- Closes a car's coolant overflow tank for good, and carries its filler and vent. 200,000 a year; -30 to 100 °C.
- Datum: filler axis at the seam; x right, f toward the engine.
- Tank, PP-GF30: mouth x -49 to 167, f -34.5 to 5.5, ringed by a 2.5 mm wide rib. Its flange ends at f 12.5.
- Cap: snaps over a 39 mm bead, 2 mm high, 77.5 mm up. Its tether needs a 7 mm eye at x 28.5, 66.5 mm up.
- Fan plug: slides down on a blade 24 x 3 mm at x 73.5, f -8, 37 mm high, and latches in a 6 x 4.8 mm window 30.5 mm up. Pushed along x with 75 N at that height, at f 7.
- Holds a 13 mm hose at x 105, f 21, and an 8 mm lead at x 148, f 19.
- Harness clip grips a 20 x 3 mm tab at x -40.5, f 8.
- Vents to air in front of the flange; cornering mustn't spill coolant.

The joint must stay tight for good, so I weld it with a hot plate. That needs the tank's own resin, PP-GF30, injection moulded. A rib matches the tank's and stands 0.75 mm proud to melt down; a groove outside it catches the flash.

The vent is a 9 mm wide riser inside the neck. It opens 70 mm above the seam, so coolant must climb that far before it escapes, then leads down to a spout in front of the flange. Neck and riser are both cored from above, with draft.

The plug's push bends its blade across the 24 mm width: 75 N x 26.5 mm / 288 mm³ = 7 MPa at the root. The push also acts 15 mm in front of the blade and twists it. Two stays 18 mm apart prop it from behind and take the twist, 75 x 15 / 18 = 62 N each.

The hose and lead clips are open toward the engine, so both press in from there. Their walls run along the mould's pull. Side cores form the bead's underside, the tether's eye and the latch window.

CAD program (CadQuery, mm):

```python
"""Tank lid.

Origin on the filler's axis at the seam; x right, y away from the engine (y = -f), z up.
Tank, flange, neck, clips, bracket, tab, plug and the lid's back edge are placed in the frame of the fan shroud,
which the tank is part of: origin on the fan's axis, x right, y up, z toward the engine. on_lid() converts x and z.
"""

from math import cos, radians, tan
import cadquery as cq

WALL, RIB = 2.5, 2.4
DRAFT = 1
RIB_DRAFT = 0.6
SEAM_Y, TANK_Y = 212, 3
TANK = [(-212, TANK_Y), (0, TANK_Y), (2.5, SEAM_Y + 5), (-219.5, SEAM_Y + 5)]
TANK_FRONT = 62
TANK_BACK = 17
FLANGE_X = (-224, 8)
FLANGE_Z = 66.5
MELT, TRAP_W, TRAP_H = 0.75, 2, 1.3  # each weld rib stands proud by what melts down, and has a flash trap beside it
LID_Y = SEAM_Y + 2 * MELT  # the ribs are drawn tip to tip, before the weld closes the seam
LEAD_D = 8
NECK_X, NECK_Z, NECK_D, NECK_H, NECK_WALL, BEAD_D, BEAD_H = -167.5, 54, 36, 77.5, 2.4, 39, 2
LID_T, LID_BACK_Z = 4, 12
LUG_AT, LUG_D, LUG_HOLE = (28.5, 66.5), 14.5, 7
SPOUT_Y, SPOUT_D, SPOUT_BORE, SPOUT_DROP, HOOD_H, HOOD_FALL = -20, 14, 10.8, 13, 8, 25
RISER_W, RISER_Y, RISER_Z, RISER_WALL = 9, -9.5, (3, 70), 1.2  # the vent, which leads from high in the neck down to the spout
HOSE_CLIP, LEAD_CLIP, CLIP_H = (-62.5, 75), (-19.5, 73), 7  # x, z in the shroud's frame
BRACKET_X, BRACKET_Z, BRACKET_W, BRACKET_H, BRACKET_T = -94, 46, 24, 37, 3
STAY_PITCH, STAY_H, STAY_L = 18, 24, 16  # two stays behind the bracket
TAB_X, TAB_Z, TAB_W, TAB_H = -208, 62, 20, 8.5
HOSE_D = 13
PLUG_AT = (-91.5, 244, 61)


def slope(angle):
    return tan(radians(angle))


def drawn(wire, z0, z1, angle=DRAFT):
    """An outline at z0, extruded to z1 and narrowing on the way."""
    return cq.Workplane().add(wire).toPending().extrude(z1 - z0, taper=angle).translate((0, 0, z0))


def outline(points, radius):
    wire = cq.Wire.makePolygon([cq.Vector(x, y, 0) for x, y in points], close=True)
    return wire.fillet2D(radius, wire.Vertices())


def span(x0, x1, y0, y1):
    return [(x0, y0), (x1, y0), (x1, y1), (x0, y1)]


def cone(r0, r1, height, x=0, y=0, z=0):
    return cq.Workplane(obj=cq.Solid.makeCone(r0, r1, height, cq.Vector(x, y, z), cq.Vector(0, 0, 1)))


def on_lid(x, z):
    """From the shroud's frame to the lid's."""
    return x - NECK_X, NECK_Z - z


def mouth(grow):
    """The tank's mouth at the seam."""
    lean = grow / cos(radians(DRAFT))
    left, right = TANK[3][0] + WALL + 0.2 - lean, TANK[2][0] - WALL - 0.1 + lean
    back, front = TANK_BACK + WALL - grow, TANK_FRONT - WALL + grow
    sides = [
        (left + front * slope(DRAFT), front),
        (right - front * slope(DRAFT), front),
        (right - back * slope(DRAFT), back),
        (left + back * slope(DRAFT), back),
    ]
    return outline([on_lid(x, z) for x, z in sides], 1.5 + grow)


def seam_band(inner, outer, z0, z1):
    """A band round the tank's mouth, from z0 to z1: a weld rib or a flash trap."""
    return drawn(mouth(outer), z0, z1, 0).cut(drawn(mouth(inner), z0, z1, 0))


def under_roof(inset):
    """The room below the hood's sloping roof."""
    y0, y1 = SPOUT_Y - 10, 0
    z0, z1 = (HOOD_H - inset + (y - SPOUT_Y) * slope(HOOD_FALL) for y in (y0, y1))
    return (
        cq.Workplane("YZ")
        .polyline([(y0, -SPOUT_DROP - 5), (y1, -SPOUT_DROP - 5), (y1, z1), (y0, z0)])
        .close()
        .extrude(SPOUT_D, both=True)
    )


def hose_clip(place, d):
    x, y = on_lid(*place)
    lean = CLIP_H * slope(RIB_DRAFT)
    foot = place[1] - FLANGE_Z + 1
    mouth_w = 0.4 * d
    opening = (
        cq.Workplane("XZ", origin=(x, y, 0))
        .polyline([(-mouth_w, 0), (mouth_w, 0), (mouth_w + lean, CLIP_H), (-mouth_w - lean, CLIP_H)])
        .close()
        .extrude(d)
    )
    return (
        cone(d / 2 + 2.8, d / 2 + 2.8 - lean, CLIP_H, x, y)
        .union(cq.Workplane(origin=(x, y + foot / 2, 0)).rect(d, foot).extrude(CLIP_H, taper=RIB_DRAFT))
        .cut(cone(d / 2, d / 2 + lean, CLIP_H, x, y))
        .cut(opening)
    )


def lid_outside():
    (x0, front), (x1, back) = on_lid(FLANGE_X[0] + 1, FLANGE_Z), on_lid(FLANGE_X[1] - 1, LID_BACK_Z)
    r, spout, bracket = NECK_D / 2, SPOUT_D / 2, on_lid(BRACKET_X, BRACKET_Z)

    # the top falls to the front and to the back
    top = LID_T + 0.4
    under_top = (
        cq.Workplane("YZ")
        .polyline([
            (front - 1, -1),
            (back + 1, -1),
            (back + 1, top - (back + 1 - bracket[1]) * slope(DRAFT)),
            (bracket[1], top),
            (0, top),
            (front - 1, top + (front - 1) * slope(DRAFT)),
        ])
        .close()
        .extrude(300, both=True)
    )
    plate = drawn(outline(span(x0, x1, front, back), 7), 0, LID_T + 1).intersect(under_top)

    neck = (
        cq.Workplane("XZ")
        .polyline([(0, 0), (r + 1, 0), (r + 1, LID_T + 1), (r, LID_T + 3), (r, NECK_H - BEAD_H - 0.5), (BEAD_D / 2, NECK_H - BEAD_H), (BEAD_D / 2, NECK_H - 1), (BEAD_D / 2 - 0.7, NECK_H), (0, NECK_H)])
        .close()
        .revolve(360, (0, 0, 0), (0, 1, 0))
    )

    # joins the spout to the neck
    hood = (
        cq.Workplane()
        .moveTo(-spout, SPOUT_Y)
        .threePointArc((0, SPOUT_Y - spout), (spout, SPOUT_Y))
        .lineTo(spout + 0.3, -r / 2)
        .lineTo(-spout - 0.3, -r / 2)
        .close()
        .extrude(2 * HOOD_H)
        .intersect(under_roof(0))
    )
    spout_tube = cone(spout - 0.25, spout - 0.1, SPOUT_DROP, 0, SPOUT_Y, -SPOUT_DROP)

    lug_arm = (
        cq.Workplane("XZ")
        .polyline(span(r / 2, LUG_AT[0] + 2, LUG_AT[1] - 9, LUG_AT[1] + 5))
        .close()
        .extrude(BRACKET_T / 2, both=True)
    )
    lug = (
        cq.Workplane("XZ")
        .moveTo(*LUG_AT)
        .circle(LUG_D / 2)
        .extrude(BRACKET_T / 2, both=True)
        .union(lug_arm)
        .cut(cq.Workplane("XZ").moveTo(*LUG_AT).circle(LUG_HOLE / 2).extrude(BRACKET_T, both=True))
    )

    plug_bracket = (
        cq.Workplane("XZ", origin=(bracket[0], bracket[1], 0))
        .moveTo(0, (BRACKET_H + 1) / 2)
        .rect(BRACKET_W, BRACKET_H - 1)
        .moveTo(0, PLUG_AT[1] - LID_Y)
        .rect(6, 4.8)  # for the plug's catch
        .extrude(BRACKET_T / 2, both=True)
    )

    run = (STAY_L - 1) / (STAY_H - 2)
    under_stay = (
        cq.Workplane("YZ", origin=(bracket[0], bracket[1], 0))
        .polyline([(-1, 0), (STAY_L + 2 * run, 0), (-1, 2 + (STAY_L + 1) / run)])
        .close()
        .extrude(STAY_PITCH, both=True)
    )
    stays = (
        cq.Workplane(cq.Plane((bracket[0], bracket[1], 0), (0, 0, 1), (0, 1, 0)))
        .pushPoints([((STAY_H + 2) / 2, -STAY_PITCH / 2), ((STAY_H + 2) / 2, STAY_PITCH / 2)])
        .rect(STAY_H - 2, RIB)
        .extrude(STAY_L + 1, taper=RIB_DRAFT)
        .intersect(under_stay)
    )

    tab = cq.Workplane(origin=(*on_lid(TAB_X, TAB_Z), 1)).rect(TAB_W, BRACKET_T).extrude(TAB_H - 1, taper=DRAFT)

    return (
        plate.union(neck)
        .union(hood)
        .union(spout_tube)
        .union(lug)
        .union(plug_bracket)
        .union(stays)
        .union(tab)
        .union(hose_clip(HOSE_CLIP, HOSE_D - 0.4))
        .union(hose_clip(LEAD_CLIP, LEAD_D))
        .union(seam_band(0, WALL, -MELT, 0))
    )


def lid_underside():
    """What is hollowed from below: the spout, the room inside the weld rib and the flash trap outside it."""
    return (
        cone(SPOUT_BORE / 2, SPOUT_BORE / 2 - 0.25, SPOUT_DROP + HOOD_H + 2, 0, SPOUT_Y, -SPOUT_DROP)
        .intersect(under_roof(2))
        .union(drawn(mouth(0), 0, LID_T - WALL, 0))
        .union(seam_band(WALL, WALL + TRAP_W, 0, TRAP_H))
    )


def neck_bore():
    """What is hollowed from above: the filler, whose floor sheds into the tank, and the vent's riser behind its wall."""
    bore, (floor, top), half = NECK_D / 2 - NECK_WALL, RISER_Z, RISER_W / 2
    edge = on_lid(0, TANK_FRONT - WALL - 1)[1]
    filler = cone(bore, bore + NECK_H * slope(RIB_DRAFT), NECK_H)
    shed = (
        cq.Workplane("YZ")
        .polyline([(edge, 0), (edge + 0.1, floor), (-NECK_D / 2, floor + 0.5), (-NECK_D / 2, 0)])
        .close()
        .extrude(NECK_D, both=True)
    )
    wall = RISER_WALL + (top - floor) * slope(RIB_DRAFT) * 2
    partition = drawn(outline(span(-half - wall, half + wall, -NECK_D, RISER_Y + wall), wall + 1), floor, top, RIB_DRAFT)
    riser = drawn(outline(span(-half, half, -NECK_D, RISER_Y), 1), floor, top, -RIB_DRAFT).intersect(filler)
    return filler.cut(shed).cut(partition).union(riser)


result = lid_outside().cut(lid_underside()).cut(neck_bore())
```
